- Locks the graduated dial of a grinder's infeed handwheel, once the operator has set it to zero.
- Datum: the front plane of the handwheel's rim, with distances counted back toward the machine.
- The wheel is dished. Its wall, 53 mm off the axis, lies from 20 to 32 mm and has an M8 thread through it, parallel to the axis. The wall's front slopes and is at 18.4 mm, 9 mm further out.
- The dial's face is at 43 mm. The screw's tip presses on it, and a circlip behind the dial takes the thrust.
- The wheel's central boss has a radius of 26 mm.
- The operator's hand sweeps across the front plane, so the screw may not stand out of it.
- Worked by wet fingers, without a tool, many times a day.
- Yearly need: 200.

The screw has to reach from the dial's face, 43 mm deep, to a head that fingers can hold without it standing out of the wheel. Its head ends 3 mm below the front plane, which makes it 40 mm long.

The head is 18 mm in diameter and 12 mm long. Between it and the wheel's boss there are 53 - 9 - 26 = 18 mm for a fingertip. Its underside lies 15 mm deep, 3.4 mm clear of the sloping wall at its outer edge. Without that gap it could seat on the wheel before the tip had clamped the dial.

Wet fingers slip on smooth chrome, so the head has a straight knurl of 0.8 mm pitch along its 12 mm: 70 grooves, 0.3 mm deep, rolled before plating. Rolling raises the metal between the grooves, so the head is first turned to 17.8 mm and comes out at 18 mm.

The M8 shank is 28 mm long, enough to cross the 12 mm wall and the 11 mm of air behind it.

Finger force asks little of the material, so it is turned from free-cutting bar. Chrome plating keeps rust off a part that is handled wet.

The part in build123d (millimetres):

```python
"""Thumb screw. z points toward the operator: the front plane of the wheel's rim is z = 200, and the dial's face z = 157."""

from build123d import *

WHEEL_FACE = 200
DIAL_WEB = (150, 157)


def outline(points):
    """A face from corners (u, v), or (u, v, radius) where they are rounded."""
    if sum(a[0] * b[1] - a[1] * b[0] for a, b in zip(points, [*points[1:], points[0]])) < 0:
        points = points[::-1]
    with BuildSketch() as sketch:
        Polygon(*[p[:2] for p in points], align=None)
        for u, v, *radius in points:
            if radius and radius[0]:
                fillet(sketch.vertices().sort_by_distance((u, v, 0))[0], radius[0])
    return sketch.sketch


def turned(profile, mode=Mode.ADD, at=Location()):
    """Revolves corners (diameter, z) or (diameter, z, radius) about the z axis of `at`."""
    face = Plane.XZ * outline([(d / 2, *rest) for d, *rest in profile])
    revolve(at * face, Axis.Z.located(at), mode=mode)


def stepped(start, *steps, bore=0, edge=0.5, at=Location()):
    """A shaft or sleeve from z = start, in steps (diameter, up to z), with both ends chamfered."""
    profile, z = [], start
    for d, end in steps:
        profile += [(d, z), (d, end)]
        z = end
    if edge:
        first, last = steps[0][0], steps[-1][0]
        profile = [(first - 2 * edge, start), (first, start + edge), *profile[1:-1], (last, z - edge), (last - 2 * edge, z)]
    turned([(bore, start), *profile, (bore, z)], at=at)


with BuildPart() as screw:
    stepped(DIAL_WEB[1], (8, WHEEL_FACE - 15), (18, WHEEL_FACE - 3))
    with BuildSketch(Plane.XY.offset(WHEEL_FACE - 15)):  # straight knurl, 0.8 pitch: the corners of these squares cut grooves 0.3 deep
        with PolarLocations(9.1, 70):
            Rectangle(0.566, 0.566, rotation=45)
    extrude(amount=12, mode=Mode.SUBTRACT)

result = screw.part
```
